This shaft carries and turns the knives of a plastic granulator at 387 rpm, in dust and grease, 300 a year. In mm from the chamber's middle, positive toward the drive: knife carriers and end discs, bored 65, fill -144 to 144 and are clamped by an M65 x 2 round nut and tab washer on the left, each carrier on an 18 x 11 x 110 key centred at 68 either side, the keys 90° apart; 23 wide bearings, bore 50, with circlips outside, begin at 171 and -172.5; seals run on 60 from 161 to 169 either side and on 50 from 197 to 205; and a flywheel's taper bush, bore 45, with a 14 x 9 x 40 key, ends at 263. A thick sprue strikes a knife, 100 mm from the axis, with 10 kN.

The blow sets the strength. At mid-span it bends the shaft with 10,000 × 0.366/4 = 915 N m. With its 7 mm keyway, the 65 mm part counts as 58 mm round and sees 48 MPa. If the flywheel supplies all 10,000 × 0.1 = 1,000 N m, the 45 mm end, taken as 39.5 mm round, sees 83 MPa in shear. C45 carries both.

The shaft is turned, its keyways are milled, and its seats are ground. A 75 mm collar on the drive side is the stack's one fixed stop. Nothing to the left is thicker than 65 mm, so discs and carriers all slide on from there, and the nut clamps them. The groove for the tab washer's tongue is 3 mm deep, because the tongue reaches 2.5 mm in: a groove of 2.4 mm would spare the 60 mm seat beside it, but is 0.1 mm too shallow for the washer to go on. The groove cuts 0.5 mm into that seat; its end, at -162, still stops short of the seal's lip.

The bearing seats are 50.02 mm, for a press fit. The seal's seat beyond the drive bearing is 49.96 mm, so the bearing slides over it without scoring it. Undercuts 0.3 mm deep at the ground shoulders let the grinding wheel run out and the rings seat fully.

The part in OpenSCAD (millimetres):

```openscad
// Rotor shaft.

$fn = 192;

SIDES = [-1, 1];

CHAMBER_W = 270;
INNER_X = CHAMBER_W / 2;
EDGE = 0.5;  // chamfers on machined pieces
LEAD_IN = 1;
WIDE_LEAD_IN = 1.5;
DISC_T = 8;
DISC_SINK = 1;
JOURNAL_D = 50;
BEARING_W = 23;
BEARING_X = 171;
FLOAT = 1.5;
SEAL_BORE = 60;
SHAFT_D = 65;
COLLAR_D = 75;
STUB_D = 45;
CARRIER_L = INNER_X + DISC_SINK;
STACK_X = CARRIER_L + DISC_T;  // carriers and discs, clamped between collar and nut
CARRIER_KEY = [18, 11, 110];
CARRIER_KEY_IN = 7;
PULLEY_KEY = [14, 9, 40];
PULLEY_KEY_IN = 5.5;
THREAD_END = -158;
SHAFT_END = -202;
RELIEF_D = 62;
RELIEF_W = 4.15;
TONGUE_W = 8;  // groove for the tab washer's tongue
TONGUE_DEEP = 3;  // the tongue reaches 2.5 in
CLIP_GROOVE = 47;
CLIP_GROOVE_W = 2.15;
PULLEY_X = 213;
PULLEY_W = 50;
STUB_FROM = PULLEY_X - 2;
STUB_END = PULLEY_X + PULLEY_W;
COLLAR_END = STACK_X + 12;
LEFT_SHOULDER = -BEARING_X - FLOAT;
RIGHT_JOURNAL_END = BEARING_X + BEARING_W;
JOURNAL_FIT = JOURNAL_D + 0.02;
CARRIER_FIT = SHAFT_D - 0.01;
SEAL_FIT = JOURNAL_D - 0.04;
STUB_FIT = STUB_D - 0.02;
UNDERCUT_W = 2.5;  // DIN 509 E, at each ground shoulder
UNDERCUT_DEEP = 0.3;
UNDERCUT_R = 0.8;
UNDERCUT_RAMP = 15;
CENTRE_D = 8;  // mouths of the centre holes
CENTRE_ANGLE = 60;
CENTRE_DEEP = CENTRE_D / 2 / tan(CENTRE_ANGLE / 2);
STAGGER = 90;  // between the carriers' keys: twelve cuts a turn, one at a time

clip = LEFT_SHOULDER - BEARING_W;

// Points of the half section run upwards along the shaft; way is the side that a shoulder faces.
function upwards(points, way) =
    way < 0 ? points : [for (i = [len(points) - 1 : -1 : 0]) points[i]];

// A chamfered rim of diameter d.
function rim(d, z, way, size) =
    upwards([[d / 2 - size, z], [d / 2, z - way * size]], way);

// An undercut: the foot of its ramp lies between the seat and the shoulder's rounded root.
function undercut(d, shoulder, way) =
    let (floor_r = d / 2 - UNDERCUT_DEEP)
    upwards([
        [d / 2, shoulder + way * UNDERCUT_W],
        [floor_r, shoulder + way * (UNDERCUT_W - UNDERCUT_DEEP / tan(UNDERCUT_RAMP))],
        for (a = [0 : 10 : 90])
            [floor_r + UNDERCUT_R * (1 - cos(a)), shoulder + way * UNDERCUT_R * (1 - sin(a))]
    ], way);

module half_section() {
    polygon([
        [0, SHAFT_END + CENTRE_DEEP],
        [CENTRE_D / 2, SHAFT_END],
        each rim(JOURNAL_FIT, SHAFT_END, -1, LEAD_IN),

        // left clip groove and bearing seat
        [JOURNAL_FIT / 2, clip - CLIP_GROOVE_W],
        [CLIP_GROOVE / 2, clip - CLIP_GROOVE_W],
        [CLIP_GROOVE / 2, clip],
        [JOURNAL_FIT / 2, clip],
        each undercut(JOURNAL_FIT, LEFT_SHOULDER, -1),
        each rim(SEAL_BORE, LEFT_SHOULDER, -1, WIDE_LEAD_IN),
        each undercut(SEAL_BORE, THREAD_END, -1),

        // thread and its relief
        each rim(SHAFT_D, THREAD_END, -1, WIDE_LEAD_IN),
        [SHAFT_D / 2, -STACK_X],
        [RELIEF_D / 2, -STACK_X],
        [RELIEF_D / 2, RELIEF_W - STACK_X],
        [CARRIER_FIT / 2, RELIEF_W - STACK_X],
        each undercut(CARRIER_FIT, STACK_X, -1),

        // collar
        each rim(COLLAR_D, STACK_X, -1, EDGE),
        each rim(COLLAR_D, COLLAR_END, 1, EDGE),
        each undercut(SEAL_BORE, COLLAR_END, 1),

        // right bearing seat and clip groove
        each rim(SEAL_BORE, BEARING_X, 1, WIDE_LEAD_IN),
        each undercut(JOURNAL_FIT, BEARING_X, 1),
        [JOURNAL_FIT / 2, RIGHT_JOURNAL_END],
        [CLIP_GROOVE / 2, RIGHT_JOURNAL_END],
        [CLIP_GROOVE / 2, RIGHT_JOURNAL_END + CLIP_GROOVE_W],
        [SEAL_FIT / 2, RIGHT_JOURNAL_END + CLIP_GROOVE_W],
        each rim(SEAL_FIT, STUB_FROM, 1, LEAD_IN),

        // stub for the pulley
        each undercut(STUB_FIT, STUB_FROM, 1),
        each rim(STUB_FIT, STUB_END, 1, LEAD_IN),
        [CENTRE_D / 2, STUB_END],
        [0, STUB_END - CENTRE_DEEP]
    ]);
}

// A round-ended slot along the shaft, cut outwards from its floor; size is [wide, high, length].
module keyway(angle, floor_r, z, size) {
    rotate([0, 0, angle])
        translate([floor_r, 0, z])
            rotate([0, 90, 0])
                linear_extrude(size[1])
                    hull()
                        for (s = SIDES)
                            translate([s * (size[2] - size[0]) / 2, 0])
                                circle(d = size[0]);
}

difference() {
    rotate_extrude() half_section();

    for (s = SIDES)
        keyway(90 + s * STAGGER / 2, SHAFT_D / 2 - CARRIER_KEY_IN, s * CARRIER_L / 2, CARRIER_KEY);

    keyway(90, STUB_D / 2 - PULLEY_KEY_IN, STUB_END - 4 - PULLEY_KEY[2] / 2, PULLEY_KEY);

    keyway(90, SHAFT_D / 2 - TONGUE_DEEP, (THREAD_END - STACK_X) / 2,
           [TONGUE_W, TONGUE_W, -STACK_X - THREAD_END + TONGUE_W]);
}
```
